This is the middle of a fan shaft running at 1,480 rpm between bearings 2,450 mm apart. Datum: the wheel's centre, at mid-length.

A wheel flange bored 232.4 mm sits round it near the centre. At each end a solid steel stub joins on. The stub's plug is ground to 188.1 mm and reaches from 600 to 840 mm from the datum, and beyond that the stub continues at the same diameter. Barrel and stubs must act as one shaft. Two transport cradles support it 460 mm either side of the datum.

It transmits 1,613 Nm, with a factor of 1.5. Wheel, flange and the shaft's own share act like 840 kg at mid-span, and the first critical speed must be at least 1,850 rpm. The part may weigh up to 380 kg. We need 40 a year.

Critical speed governs, so the metal belongs at the outside. I use seamless S355 tube, 232 mm outside with a 30 mm wall and 1,680 mm long. It is turned from 244.5 x 36 mm stock, because a raw outside can be 2 mm too large for the flange's bore. Over the span, 48EI/L³ is 67 kN/mm, which with 840 kg gives about 2,700 rpm. A solid bar with the same sockets would weigh about 450 kg; this is about 234 kg.

Each end is bored 188 mm for 240 mm. The tube's 172 mm bore leaves 8 mm a side to machine, because a raw bore is no fit. The sockets are ground, and the plugs go in with 0.1 mm interference after the barrel is heated. A 12 mm bevel at each mouth takes the weld that makes the joint permanent. At the sockets 22 mm of wall remains.

Closing both ends traps air, which would blow through the last weld. A 7 mm vent, 600 mm from one end, lets it out. Its outer 12 mm is opened for an M8 plug.

The model, in CadQuery:

```python
"""Barrel, along z from its free end (away from the motor) at z = 0; the wheel's centre is at z = 840."""

from math import radians, tan
import cadquery as cq

BARREL_D, BARREL_END = 232, 840
STEP_D = 188
BARREL_WALL, PLUG_L, WELD_BEVEL = 30, 240, 12  # each stub's first step runs on into the barrel
BORE_D = BARREL_D - 2 * BARREL_WALL
SOCKET_END = PLUG_L + (STEP_D - BORE_D) / 2 / tan(radians(118 / 2))
VENT_AT, VENT_DRILL, VENT_TAPPED = 600, 7, 12  # from the barrel's free end; open in welding, then plugged
VENT_M = 8
VENT = cq.Workplane("YZ", origin=(BARREL_D / 2, 0, VENT_AT))

length = 2 * BARREL_END

barrel = (
    cq.Workplane("XZ")
    .polyline(
        [
            (BARREL_D / 2, 0),
            (BARREL_D / 2, length),
            (STEP_D / 2 + WELD_BEVEL, length),
            (STEP_D / 2, length - WELD_BEVEL),
            (STEP_D / 2, length - PLUG_L),
            (BORE_D / 2, length - SOCKET_END),
            (BORE_D / 2, SOCKET_END),
            (STEP_D / 2, PLUG_L),
            (STEP_D / 2, WELD_BEVEL),
            (STEP_D / 2 + WELD_BEVEL, 0),
        ]
    )
    .close()
    .revolve(360, (0, 0), (0, 1))
    .copyWorkplane(VENT)
    .cboreHole(VENT_DRILL, VENT_M, VENT_TAPPED, BARREL_D / 2)
)

result = barrel
```
